A robot arm's wrist camera must find the plate rack on the robot's own deck before it picks from it. Give it something to look at.

The deck is flat sheet, painted black. Along the deck's middle line there are 160 mm free between the arm's round foot and the rack's front wall. The mark lies on the deck in that gap. The farthest nest ends about 200 mm from the mark's middle, and a plate has 0.4 mm of play on each side in its nest. The camera must get position and direction from this one mark.

It carries no load, but it is wiped with laboratory cleaners and must not lift or fade. 40 a year.

The camera reads edges, so the mark is a bright rectangle on the black deck: stainless steel 316, laser-cut and blasted matt with glass beads, so that it stays bright from every side. Both faces are blasted, because blasting one alone would bow the sheet. There is no print to fade. Bare 5052 aluminium would stand wiping with neutral cleaners, but laboratories also wipe with bleach and alkaline cleaners, which stain and dull it. This steel stands them too, as long as bleach is wiped off it with water and not left to dry.

Direction needs a long edge. At 76 mm, an error of 0.1 mm from end to end turns into 0.1 x 200 / 76 = 0.26 mm at the farthest nest, inside the 0.4 mm of play. A square of 40 mm would give 0.5 mm and miss it. The short side is 40 mm, so the two directions can't be confused, and the piece fits the gap easily.

It is 1.52 mm thick, stiff enough to stay flat when it is glued down. The corners have a 2 mm radius so that a cloth doesn't catch. There are no holes; the whole underside is left for adhesive. So nothing locates the mark on the deck either: glued 0.5 mm askew from end to end, it would put the farthest nest out by 0.5 x 200 / 76 = 1.3 mm. Each robot must therefore be taught its nests from its own mark once the glue has set, and again if mark or rack is moved. A single reading at teaching could add its own 0.26 mm to that of each later one, 0.52 mm in all, and miss the play. So teach from the mean of 16 readings, taken from where the camera will later look, with the arm driven there anew for each: that quarters their scatter, and 0.26 + 0.07 = 0.33 mm stays inside the 0.4 mm.

The model, in FreeCAD:

```python
"""Landmark. The plate that the wrist camera finds the rack by.

Stainless steel 316, both faces blasted matt with glass beads. Once it is glued down, the nests are taught from the mean of 16 readings of it.
"""

import FreeCAD as App
import Part
from FreeCAD import Vector

GAUGE_16 = 1.52

plate = Part.makeBox(40, 76, GAUGE_16, Vector(-20, -38, 0))
corners = [e for e in plate.Edges if abs(e.BoundBox.ZLength - GAUGE_16) < 0.01]
plate = plate.makeFillet(2, corners)

result = plate
Part.show(result)
```
